A 120 W blade motor stands in an aluminium cup, 65 mm across, under a robot mower. This part must draw heat from the cup's floor into the blade's draught, and carry the plastic blade guard. The datum is the floor's flat underside. The motor's 12 mm shaft comes through the middle, and a rotating boss, 21 mm across, begins 5 mm below. On a 40 mm circle are six equally spaced holes into M4 motor threads; every second one is taken by a screw whose head is 7.6 mm wide and 2.2 mm high. The underside of the guard's flat top, 124 mm across, lies level with the datum and takes four 4.2 mm tapping screws from below, equally spaced on a 100 mm circle, one of them 15° round from a free motor thread. A root can push the guard sideways with 160 N, 34 mm below the datum. Wet clippings; 3,000 a year.

Heat and a flat contact face both point to aluminium sheet. I laser-cut it from 5052-H32, which resists wet grass uncoated, and tumble it so that no burr holds it off the cup.

The outline is an octagon, 115 mm across flats. That offers the draught about three times the area of the cup's floor, and reaches past the guard's screws. At 3.04 mm thick it leaves 2 mm above the rotating boss.

Three 9 mm holes clear the heads of the motor's screws, which sink within the plate's thickness. Three 4.5 mm holes use the free motor threads, so the same screws press plate, cup and motor together. The shaft has a 16 mm hole.

The root's push makes 160 × 34 = 5,400 N mm, or at worst 54 N at one guard screw, 30 mm outside the circle of M4 screws. In a strip 30 mm wide this bends the plate with 54 × 30 / 46 = 35 MPa, far below yield.

The model, in CadQuery:

```python
"""Cooling plate. Lies against the cup's floor in the blade's draught, and carries the guard.
z = 0 is its lower face; the upper one, at z = 3.04, meets the cup's floor."""

import math
import cadquery as cq

CLEARANCE = {2.9: 3.4, 3: 3.4, 4: 4.5, 4.2: 4.6, 4.8: 5.3, 5: 5.5, 6: 6.6}
CUTTER_PCD = 40
CUTTER_SHAFT = 12
COOLER_R, COOLER_T, GUARD_SCREW_R = 62, 3.04, 50


def polar(radius, count, start=0):
    return [(radius * math.cos(a), radius * math.sin(a)) for a in (math.radians(start + 360 * k / count) for k in range(count))]


CUP_SCREWS, COOLER_SCREWS, GUARD_SCREWS = polar(CUTTER_PCD / 2, 3, 90), polar(CUTTER_PCD / 2, 3, 30), polar(GUARD_SCREW_R, 4, 45)

result = (
    cq.Workplane("XY")
    .polyline(polar(COOLER_R, 8, 22.5))
    .close()
    .extrude(COOLER_T)
    .edges("|Z")
    .fillet(12)
    .faces(">Z")
    .workplane(origin=(0, 0, COOLER_T))
    .pushPoints([(0, 0)])
    .hole(CUTTER_SHAFT + 4)
    .pushPoints(CUP_SCREWS)
    .hole(9)
    .pushPoints(COOLER_SCREWS)
    .hole(CLEARANCE[4])
    .pushPoints(GUARD_SCREWS)
    .hole(CLEARANCE[4.2])
)
```
